This case holds the motor of a robot arm's wrist joint. Measure from the seat in the joint's housing, z = 0, positive toward the output.

- Housing: a 70 mm bore above the seat; below it 57.5 mm for the first 8 mm, then 69.5 mm. Eight M3 screws on a 64 mm circle clamp the case, with other parts stacked on it from z = 3.
- Stator: 50 mm across, from z = -11 to -3, bonded in. Its windings reach z = -15 and are 46 mm across. Peak torque is about 0.5 N m, and its heat must get out.
- Rotor bearing: 17 × 26 × 5 mm, front face at z = -21, on a wave washer 0.6 mm thick as fitted.
- Brake, 0.6 N m: its face is at z = -28, with a 28 mm pilot bore and three M3 screws on a 43 mm circle.
- The motor's leads pass to the rear in a 5 mm sleeve at (18, -10.5).

Ninety a year.

Stator, bearing and brake must share one axis, or the rotor rubs. I turn the case from aluminium, with the stator bore and the bearing pocket cut from the same side in one setting. Aluminium also takes the winding's heat to the housing.

A flange of 69.96 mm, 3 mm thick, centres the case and is clamped by the eight screws. Behind it the body is 56 mm across, which leaves at least 0.75 mm to the housing all round and 3 mm of wall round the stator.

The stator slides into a 50.05 mm bore, whose gap takes the adhesive, down to a shoulder at z = -11. The bore goes on at 47.6 mm, clear of the windings. The floor is 7 mm thick: it holds the bearing and washer in a pocket 5.6 mm deep, and gives the brake's screws full threads. A 1.5 mm collar at the rear, 27.97 mm across, centres the brake.

The model, in CadQuery:

```python
"""Small motor case."""

import math
import cadquery as cq

CLEAR = {2: 2.4, 2.5: 2.9, 3: 3.4, 4: 4.5, 5: 5.5, 6: 6.6, 8: 9}
SMALL = dict(gear=70, pcd=64, screws=8, stator=50, stack=8)  # the whole wrist joint, built round a strain wave gear of frame size 14
CASE_FLANGE = 3
STACK_Z = -3
CASE_FLOOR = -21
CASE_END = -28
BEARING_D = 26
BEARING_W = 5
PRELOAD = 0.6
BRAKE_PILOT = 28
BRAKE_PCD = 46
LEAD_AT = (18, -10.5)
LEAD_HOLE = 5


def polar(r, angle):
    return r * math.cos(math.radians(angle)), r * math.sin(math.radians(angle))


def circle_of(d, count, start=0):
    """Places on a pitch circle."""
    return [polar(d / 2, start + k * 360 / count) for k in range(count)]


def section_points(points):
    """Radius and z of each corner of a round piece, from (diameter, z) or (diameter, z, chamfer)."""
    plain, out = [cq.Vector(p[0] / 2, p[1]) for p in points], []
    for k, (p, at) in enumerate(zip(points, plain)):
        sides = (plain[k - 1], plain[(k + 1) % len(plain)])
        out += [at + (side - at).normalized() * p[2] for side in sides] if len(p) > 2 else [at]
    return [(v.x, v.y) for v in out]


def holes(places, z, d, depth):
    """Holes that run down from each place."""
    return cq.Workplane("XY", origin=(0, 0, z)).pushPoints(places).circle(d / 2).extrude(-depth)


def gear_screws(size):
    return circle_of(size["pcd"], size["screws"], 180 / size["screws"])


def case_profile(size):
    gear, stator = size["gear"], size["stator"]
    floor, pocket, shoulder = CASE_FLOOR, CASE_FLOOR - BEARING_W - PRELOAD, STACK_Z - size["stack"]
    return [(21, CASE_END - 1.5), (BRAKE_PILOT - 0.03, CASE_END - 1.5, 0.3), (BRAKE_PILOT - 0.03, CASE_END),
            (stator + 6, CASE_END, 0.5), (stator + 6, 0), (gear - 0.04, 0, 0.3), (gear - 0.04, CASE_FLANGE), (stator + 0.05, CASE_FLANGE, 0.5),
            (stator + 0.05, shoulder), (stator - 2.4, shoulder), (stator - 2.4, floor), (BEARING_D + 0.02, floor, 0.4), (BEARING_D + 0.02, pocket), (21, pocket)]


size = SMALL

case = (
    cq.Workplane("XZ")
    .polyline(section_points(case_profile(size)))
    .close()
    .revolve(360, (0, 0, 0), (0, 1, 0))
    .cut(holes(gear_screws(size), CASE_FLANGE, CLEAR[3], CASE_FLANGE))
    .cut(holes(circle_of(BRAKE_PCD - 3, 3, 60), CASE_FLOOR, 3, CASE_FLOOR - CASE_END))
    .cut(holes([LEAD_AT], CASE_FLOOR, LEAD_HOLE, CASE_FLOOR - CASE_END))
)

result = case
```
